Housing for the spur gears between a painting robot's waist reducer and its turret. Datum: waist axis and reducer face, Z = 0, minus toward the turret; the motor lies at 0°.

- Reducer: pilot 270 mm, 8 high; eleven M12 holes on a 296 circle, every 30° from 30° to 330°.
- Turret: flat face at Z −58, 384 across. Its opening reaches 174 from the axis at 0° and leaves too little metal for the reducer's bolts at ±30°. Two 10 mm dowels on the 296 circle, at 105° and 255°, place the case on it.
- Pedestal: its rim turns 2 mm off the reducer face, so no screw head may stand out there.
- Motor, from the turret side at X 105: pilot 110, 5 high; four M8 on a 145 circle at 45°.
- Wheel 155 across, Z −36 to −14; pinion 65 across, Z −38 to −13.
- A turning sleeve of 80 passes through; its grease seal is 80 × 95 × 8.
- Zero gauge: a 6 mm pin enters the rim 10 deep at 12°, Z −12.
- 5,400 N m peak passes to the turret.
- Grease inside, solvent outside.
- Yearly need: 400.

Nearly everything here is round and opens to one of two faces, so I mill it from 6061-T6 plate in two clampings: a disc 384 across and 58 thick. The radial holes in its rim take a third, on an indexing head.

From the front, a room of 262 bore and 41 deep takes the wheel. The 17 mm floor left gives the motor's inner M8 screws two diameters of thread. The pinion's pocket, 70 across, comes from the back and stops 11 mm short of the front face, so the 9 mm deep reducer register stays whole. Both registers have an O-ring groove at the mouth. The holes of the motor's two inner screws break through the floor into the grease, outside the motor's O-ring, so these screws go in with sealing threadlocker. The flat joint to the turret has no room for a groove: at 0° only 4.5 mm lies between the turret's opening and the hole of an M8 rim bolt. It is bedded in anaerobic flange sealant, which lets the faces close metal to metal and so keeps the bolts' grip.

Nine M12 bolts pass through to the turret. At 45 kN each they grip 9 × 45 × 0.15 × 148 = 9,000 N m, above the 5,400 asked. The two at ±30° end in threads in the case. On that side seven M8 bolts on a 366 circle, outside the turret's opening, keep the joint shut.

Two radial M10 holes serve for grease.

The model, in OpenSCAD:

```openscad
/* Waist gear case. */

$fn = 96;
FINE = 360;       // facets of the large turned faces
eps = 0.05;

MILLED_FIT = 0.07;  // a side more where one half of a register is milled
LEAD = 0.5;        // lead-in chamfers
UNREAMED = 0.5;    // at the floor of a reamed hole
CORD_GROOVE = [2.7, 1.5];

// Main drive
BODY_R = 135;
BOLT_R = 148;
CASE_PILOT = 8;
SLEEVE_R = 40;
LONG_BOLTS = [60:30:300];
SHORT_BOLTS = [30, 330];
DOWELS = [105, 255];
RIM_BOLTS = [-48, -36, -24, 0, 24, 36, 48];
RIM_BOLT_R = 183;
RIM_RECESS = 9;
ZERO_PIN = 6;
ZERO_DEEP = 10;
ZERO_ANGLE = 12;

// Motor and its gears
MOTOR_BOLT_R = 72.5;
MOTOR_PILOT_R = 55;
GEAR_MODULE = 2.5;
PINION_TEETH = 24;
GEAR_TEETH = 60;
MOTOR_PILOT = 5;

GEAR_CASE = 58;
GEAR_ROOM = 41;
PINION_ROOM = 47;
SLEEVE_SEAL_R = 47.5;
SLEEVE_SEAL = 8;
CASE_R = 192;
CASE_CHAMFER = 1;

offset_x = GEAR_MODULE * (PINION_TEETH + GEAR_TEETH) / 2;
pinion_room_r = GEAR_MODULE * (PINION_TEETH / 2 + 2);


module around(r, angles) {
    for (a = angles) rotate(a) translate([r, 0, 0]) children();
}

module from_below(x = 0) {
    translate([x, 0, -GEAR_CASE]) rotate([180, 0, 0]) children();
}

// Z points out of the metal.
module radial(r, z, angles) {
    for (a = angles) rotate(a) translate([r, 0, z]) rotate([0, 90, 0]) children();
}

// A seat with a lead-in at its mouth.
module bore(r, mouth, floor, lead = LEAD) {
    way = sign(floor - mouth);
    edge = lead > 0
        ? [[r + lead, mouth - way * eps], [r + lead, mouth], [r, mouth + way * lead]]
        : [[r, mouth - way * eps]];
    rotate_extrude($fn = FINE)
        polygon(concat([[0, mouth - way * eps]], edge, [[r, floor], [0, floor]]));
}

// Takes a pilot, with an O-ring at its mouth.
module sealed_register(r, deep) {
    bore(r + CORD_GROOVE[0], 0, -CORD_GROOVE[1], lead = 0);
    bore(r + MILLED_FIT, -CORD_GROOVE[1], -deep, lead = 0.3);
}

// A blind hole: d wide for its full length, then the drill's width and point.
module drilled(d, full, drill, depth, point = 140) {
    rotate_extrude()
        polygon([
            [0, eps], [d / 2, eps], [d / 2, -full],
            [drill / 2, -full], [drill / 2, -depth],
            [0, -depth - drill / 2 / tan(point / 2)]
        ]);
}

module reamed(d, depth, point = 140) {
    drilled(d, depth - UNREAMED, d - 0.2, depth, point);
}

module passing(d, recess = [0, 0]) {
    translate([0, 0, -GEAR_CASE - eps]) cylinder(d = d, h = GEAR_CASE + 2 * eps);
    if (recess[1] > 0)
        translate([0, 0, -recess[1]]) cylinder(d = recess[0], h = recess[1] + eps);
}

module blank() {
    c = CASE_CHAMFER;
    rotate_extrude($fn = FINE)
        polygon([
            [0, -GEAR_CASE], [CASE_R - c, -GEAR_CASE], [CASE_R, -GEAR_CASE + c],
            [CASE_R, -c], [CASE_R - c, 0], [0, 0]
        ]);
}

module gear_case_holes() {
    // bolts
    around(BOLT_R, LONG_BOLTS) passing(13.5);
    // short bolts, M12
    around(BOLT_R, SHORT_BOLTS) drilled(12, 30, 10.2, 36);
    // motor, M8
    from_below(offset_x) around(MOTOR_BOLT_R, [45:90:315]) drilled(8, 21, 6.8, 25);
    // dowels
    from_below() around(BOLT_R, DOWELS) reamed(10, 18);
    // grease, M10
    radial(CASE_R, -25, [75, 285]) drilled(10, 14, 8.5, CASE_R - BODY_R + 8);
    // zero pin
    radial(CASE_R, -12, [ZERO_ANGLE]) reamed(ZERO_PIN, ZERO_DEEP, point = 118);
}

module rim_holes() {
    around(RIM_BOLT_R, RIM_BOLTS) passing(9, [14, RIM_RECESS]);
}

difference() {
    blank();
    sealed_register(BODY_R, CASE_PILOT + 1);
    bore(BODY_R - 4, 0, -GEAR_ROOM, lead = 0);
    bore(SLEEVE_SEAL_R, -GEAR_ROOM, -GEAR_ROOM - SLEEVE_SEAL);
    bore(SLEEVE_R + 1.5, -GEAR_CASE, -GEAR_ROOM);
    from_below(offset_x) sealed_register(MOTOR_PILOT_R, MOTOR_PILOT + 1);
    translate([offset_x, 0, 0])
        bore(pinion_room_r, -GEAR_CASE, PINION_ROOM - GEAR_CASE, lead = 0);
    gear_case_holes();
    rim_holes();
}
```
